One pulley a year, to drive and carry the spinning frame of a combat robot. Heights are from the top face of its bearing housing, angles from one arm of the frame.

- Housing: flange of 77.96 mm diameter, six M5 threads at radius 34 (30° and every 60°), a 4 mm dowel at radius 34, 0°, standing 5 mm up.
- On the axis: a fixed nut, 38 mm across and 9 mm high, and a 14 mm nose up to 19 mm. The main switch's key goes in from above through the nose, even while the frame turns.
- Belt: XPZ, mid-plane at 2 mm, from a 50 mm pulley at 5,550 rpm; the frame turns at 1,850. Peak torque 8.7 N m, 150 N a run.
- Frame: a 55 mm bore from 14.3 to 20.65 mm, where a plate seats. Six M5 screws at radius 17 (30° and every 60°) reach 9.65 mm below that seat; a 4 mm dowel at radius 16, 0°, sets the angle.
- Tilt from hits: about 1,000 N m.
- An 8 mm pin at radius 60.5 must lock it in any of six positions. It goes in from above, between the frame's arms; it has a 12 mm head and 35 mm of grip, and snaps in under a plate whose underside is at -27 mm.

The 3:1 ratio sets a pitch diameter of 150 mm. Everything that must run true is round, so the part is turned from 7075-T6, which also gives strong threads for the frame's screws. Dish and groove are cut in one chucking and the neck in a second; the holes follow on the mill.

The rim is 154 mm across and 14 mm thick, with a 38° SPZ groove. Below, a 78 mm recess, 2.5 mm deep, centres on the housing's flange. A 44 mm recess, 11 mm deeper, clears the nut, and a 15 mm hole clears the nose.

The neck is 54.96 mm in diameter and fills the frame's bore. Its end is 9.65 mm thick, all of it threaded M5. A 1 mm fillet joins neck and rim, where the tilt bends it.

Six 8.15 mm holes take the lock pin, each counterbored 1.5 mm for its head. Six 20 mm windows between them save weight.

The part in CadQuery (millimetres):

```python
"""Rotor pulley. Its neck fills the frame's bore and carries the frame; its dish sits on the bearing housing. Any of six holes takes the lock pin.
z = 0 is the pulley's underside, 5 below the top face of the bearing housing."""

import math
import cadquery as cq

PLATE = 6.35
RIBS = 6
HUB_BORE = 55
HUB_Z = 33
NECK_SCREW_R = 17  # six M5 screws draw the frame's plate onto the rotor pulley
KEY_HOLE_D = 15  # the main switch's key goes in on the axis, where nothing sweeps
CLEAR = {3: 3.4, 4: 4.5, 5: 5.5}
LEAD_IN = 0.5
DOWEL_L = 10
DOWEL_DRILL = 3.8
DOWEL_REAM = 3.98
DOWEL_CLEAR = 4.2
FLOOR_Z = 150  # HUB_Z counts down from a plane this far above the floor; BASE_Z and PULLEY_Z count up from the floor
BASE_Z = 8
BASE_T = 5
BAY_Z = BASE_Z + BASE_T
SLIP = 0.04  # play of a spigot in its bore
TOWER_SEAT = 22
FLANGE_T = 8
COLLAR_H = 2
SPINDLE_Z = BAY_Z + TOWER_SEAT
CONE_Z = SPINDLE_Z + FLANGE_T + COLLAR_H
HOUSING_H = 45
HOUSING_FLANGE_D = 78
HOUSING_SCREW_R = 34
HOUSING_TOP = CONE_Z + HOUSING_H
NECK_DOWEL_R = 16
BELT_PITCH_W = 8.5
GROOVE_TOP, GROOVE_H = 2, 11  # the rim above the pitch line, and the groove's depth
PULLEY_Z, PULLEY_H, PULLEY_R, PULLEY_ANGLE = 85, 14, 75, 38
PULLEY_D = 2 * (PULLEY_R + GROOVE_TOP)
PULLEY_DISH_D, PULLEY_PILOT_H, PULLEY_RECESS_D, PULLEY_RECESS_H = 140, 2.5, 44, 11
PULLEY_WINDOW_R, PULLEY_WINDOW_D = 52, 20
PULLEY_SEAT = HOUSING_TOP - PULLEY_Z
PULLEY_L = FLOOR_Z - HUB_Z - PLATE - PULLEY_Z
LOCK_R = 60.5
LOCK_HOLE_D, LOCK_SEAT_D, LOCK_SEAT_H = 8.15, 13, 1.5
CENTRE = (0, 0)


def toward(radius, degrees, at=CENTRE):
    return at[0] + radius * math.cos(math.radians(degrees)), at[1] + radius * math.sin(math.radians(degrees))


def polar(radius, count=RIBS, start=0):
    return [toward(radius, start + 360 * k / count) for k in range(count)]


NECK_SCREWS = polar(NECK_SCREW_R, start=30)
HOUSING_SCREWS = polar(HOUSING_SCREW_R, start=30)
NECK_DOWEL, HOUSING_DOWEL = (NECK_DOWEL_R, 0), (HOUSING_SCREW_R, 0)
LOCK_HOLES = polar(LOCK_R, start=30)


def rims(part, diameter, *heights):
    """The round edges of that diameter at those heights."""
    return [e for e in part.edges("%CIRCLE").vals()
            if abs(2 * e.radius() - diameter) < 1e-3 and any(abs(e.arcCenter().z - z) < 1e-3 for z in heights)]


def flank(above, angle):
    """Half the width of a V-groove or its belt, so far above the pitch line."""
    return BELT_PITCH_W / 2 + above * math.tan(math.radians(angle / 2))


groove_mouth = flank(GROOVE_TOP, PULLEY_ANGLE)
groove_floor = flank(GROOVE_TOP - GROOVE_H, PULLEY_ANGLE)

pulley = (
    cq.Workplane("XZ")
    .polyline([
        (KEY_HOLE_D / 2, PULLEY_SEAT + PULLEY_RECESS_H),
        (PULLEY_RECESS_D / 2, PULLEY_SEAT + PULLEY_RECESS_H),
        (PULLEY_RECESS_D / 2, PULLEY_SEAT),
        (HOUSING_FLANGE_D / 2, PULLEY_SEAT),
        (HOUSING_FLANGE_D / 2, PULLEY_SEAT - PULLEY_PILOT_H),
        (PULLEY_DISH_D / 2, PULLEY_SEAT - PULLEY_PILOT_H),
        (PULLEY_DISH_D / 2, 0),
        (PULLEY_D / 2, 0),
        (PULLEY_D / 2, PULLEY_H / 2 - groove_mouth),
        (PULLEY_D / 2 - GROOVE_H, PULLEY_H / 2 - groove_floor),
        (PULLEY_D / 2 - GROOVE_H, PULLEY_H / 2 + groove_floor),
        (PULLEY_D / 2, PULLEY_H / 2 + groove_mouth),
        (PULLEY_D / 2, PULLEY_H),
        ((HUB_BORE - SLIP) / 2, PULLEY_H),
        ((HUB_BORE - SLIP) / 2, PULLEY_L),
        (KEY_HOLE_D / 2, PULLEY_L),
    ])
    .close()
    .revolve(360, (0, 0, 0), (0, 1, 0))
)
pulley = pulley.newObject(rims(pulley, HUB_BORE - SLIP, PULLEY_H)).fillet(1)
pulley = pulley.newObject(
    rims(pulley, HUB_BORE - SLIP, PULLEY_L) + rims(pulley, PULLEY_D, 0, PULLEY_H)
    + rims(pulley, PULLEY_DISH_D, 0) + rims(pulley, HOUSING_FLANGE_D, PULLEY_SEAT - PULLEY_PILOT_H)
).chamfer(LEAD_IN)

pulley = (
    pulley.copyWorkplane(cq.Workplane("XY", origin=(0, 0, PULLEY_L)))
    .pushPoints(HOUSING_SCREWS).hole(CLEAR[5])
    .pushPoints([HOUSING_DOWEL]).hole(DOWEL_CLEAR)
    .pushPoints(NECK_SCREWS).hole(5)
    # a blind reamed hole for half of a dowel
    .pushPoints([NECK_DOWEL]).hole(DOWEL_REAM, DOWEL_L / 2)
    .pushPoints([NECK_DOWEL]).hole(DOWEL_DRILL, DOWEL_L / 2 + 1)
    .pushPoints(polar(PULLEY_WINDOW_R)).hole(PULLEY_WINDOW_D)
    .copyWorkplane(cq.Workplane("XY", origin=(0, 0, PULLEY_H)))
    .pushPoints(LOCK_HOLES).cboreHole(LOCK_HOLE_D, LOCK_SEAT_D, LOCK_SEAT_H)
)

result = pulley
```
